- Closes the top of a hollow pump rod and joins it to the handle. Datum: the rod's top end, plunger fully down.
- Rod: brass tube, 17.46 mm outside, 13.06 mm bore. The air in it works as a cushion at up to 6 bar and must not leak.
- Handle socket: M10 × 1.5 female thread, 18 mm deep; its end face sits 9.5 mm above the datum.
- A rubber washer, 16.6 mm bore and 3 mm thick, is stretched on directly under the socket.
- The packing's top lies 1 mm below the datum, and the gland's top 6.5 mm above it.
- For service the rod must be held against turning, and then drawn down through a 17.6 mm guide.
- Load: 150 N push and pull.
- Need: 2,000 a year.

Solder makes the joint airtight as well as strong, so the plug is brass, like the rod, but in a free-cutting grade. A 12 mm spigot enters the tube with 0.12 mm of gap all round, enough for the drawn bore's tolerance. On a 150 N pull, with the air at 6 bar pushing the plug out by another 80 N, the solder carries about 0.5 MPa.

The collar is 9.5 mm high, which puts the handle's face where it belongs. At 17.2 mm it is slightly smaller than the rod, so the plunger can be drawn out through the guide. The rubber washer grips its round sides by 0.6 mm.

Two flats, 14 mm apart, take a common spanner. They start 1 mm above the rod's end, so the packing never runs on them and keeps its seal with the plunger down.

The stud is M10 × 1.5 and 16 mm long, short of the socket's depth, so the faces meet first. All is turned from bar; only the flats are milled.

The part in CadQuery (millimetres):

```python
"""Rod plug."""

import cadquery as cq

SOLDER_WIDE = 0.12
ROD_D = 17.462
ROD_WALL = 2.2
PLUG_D, PLUG_SPIGOT, PLUG_COLLAR, STUD_L, STUD_THREAD = 17.2, 12, 9.5, 16, (10, 1.5)
PLUG_FLATS, PLUG_LAND = 14, 1  # a spanner holds the rod here; the flats stay above the packing
ROD_BORE = ROD_D - 2 * ROD_WALL


def turned(*outline):
    """A piece turned about z from its half section, given as (diameter, z)."""
    return (
        cq.Workplane("XZ")
        .polyline([(d / 2, z) for d, z in outline])
        .close()
        .revolve(360, (0, 0, 0), (0, 1, 0))
    )


def stub(thread, length, z=0):
    """A male thread from a shoulder at z: relief, thread and chamfer, as (diameter, z)."""
    d, pitch = thread
    root = d - 1.5 * pitch
    return [(root, z), (root, z + 2 * pitch), (d, z + 2.75 * pitch), (d, z + length - 0.75 * pitch), (root, z + length)]


spigot = ROD_BORE - 2 * SOLDER_WIDE
plug = turned((0, -PLUG_SPIGOT), (spigot - 1, -PLUG_SPIGOT), (spigot, 0.5 - PLUG_SPIGOT), (spigot, 0), (PLUG_D, 0), (PLUG_D, PLUG_COLLAR),
              *stub(STUD_THREAD, STUD_L, PLUG_COLLAR), (0, PLUG_COLLAR + STUD_L))
flats = (
    cq.Workplane("XY", origin=(0, 0, PLUG_LAND))
    .rarray(PLUG_FLATS + PLUG_D, 1, 2, 1)
    .rect(PLUG_D, PLUG_D)
    .extrude(PLUG_COLLAR)
)

result = plug.cut(flats)
```
